- Evens out molten solder as it rises through a wave nozzle. A pump feeds it from one end by a duct 76 x 40 mm, so without this part the wave would be uneven along its length.
- The nozzle is 76 x 210 mm inside, with 2 mm walls. Its rim is the datum, and the duct's roof lies 93 mm below.
- At each corner the long wall has a notch, 4 mm long and 6.5 mm deep from the rim.
- A wave head sits on the rim. Its two clamping screws reach 1 mm through the nozzle's end walls, 7 mm below the rim.
- Tin-lead solder at 250 °C, 300 °C at most, weighing 8.1 kg per litre. Pump pressure is at most 0.1 bar.
- It comes out for cleaning every few weeks, by one person, once the head is off.
- 240 a year, for two nozzles on each machine.

A perforated floor across the nozzle makes the solder spread before it rises. It has 96 holes of 6 mm, 12 mm apart in 16 rows along the nozzle, so the solder rises over the whole length. How evenly is to be tested. The floor hangs 50 mm below the rim, which leaves 43 mm above the duct's roof for the solder to spread.

It is one piece of 2 mm 316L, laser cut, folded up at both ends and passivated. This steel is adequate for leaded solder.

Four ears, 6 mm high, hang in the notches. Their tops lie 0.5 mm under the rim, so the head keeps the baffle down. It must: steel at 8.0 kg per litre floats in this solder, and if the holes clogged, 0.1 bar would lift with 0.01 × 74 × 207 = 153 N.

There is 1 mm of play at each side and 1.5 mm at each end, where the screws' tips reach in by 1 mm. A 10 mm eye in each end wall takes a hook, by which it is lifted out.

CAD program (CadQuery, mm):

```python
"""Baffle. Hangs by four ears in the nozzle, where the head keeps it down. With the head off it lifts out, and the duct lies open.

The origin is the middle of its floor's underside, 50 below the nozzle's rim, with z up.
NOZZLE_TOP (the rim) and BAFFLE_Z (that underside) are heights above the ground on which the machine stands.
"""

import cadquery as cq

LEAD_IN = 0.5
WAVE_W = 210
DUCT_W = 80
DUCT_T = 2
NOZZLE_TOP = 880
BAFFLE_Z = 830
BAFFLE_HOLES = (6, 12, 6, 16)
BAFFLE_PLAY, BAFFLE_EAR, BAFFLE_EYE = (1, 1.5), 6, 10  # at its sides and its ends; high; for a hook

half, end, top = DUCT_W / 2 - DUCT_T - BAFFLE_PLAY[0], WAVE_W / 2 - BAFFLE_PLAY[1], NOZZLE_TOP - LEAD_IN - BAFFLE_Z

# Folded sheet, with an inside radius of its own thickness
inside = (
    cq.Workplane("XY", origin=(0, 0, DUCT_T))
    .box(2 * half, 2 * (end - DUCT_T), top - DUCT_T, centered=(True, True, False))
    .edges("|X and <Z")
    .fillet(DUCT_T)
)
baffle = (
    cq.Workplane("XY")
    .box(2 * half, 2 * end, top, centered=(True, True, False))
    .edges("|X and <Z")
    .fillet(2 * DUCT_T)
    .cut(inside)
)

# Ears
ears = (
    cq.Workplane("XY", origin=(0, 0, top - BAFFLE_EAR / 2))
    .pushPoints([(0, -end + DUCT_T / 2), (0, end - DUCT_T / 2)])
    .box(DUCT_W, DUCT_T, BAFFLE_EAR)
)
baffle = baffle.union(ears)

# Eyes for a hook
eyes = cq.Workplane("XZ").center(0, top - BAFFLE_EYE).circle(BAFFLE_EYE / 2).extrude(end, both=True)
baffle = baffle.cut(eyes)

# Perforation
d, pitch, columns, rows = BAFFLE_HOLES
holes = cq.Workplane("XY").rarray(pitch, pitch, columns, rows).circle(d / 2).extrude(DUCT_T)
baffle = baffle.cut(holes)

result = baffle
```
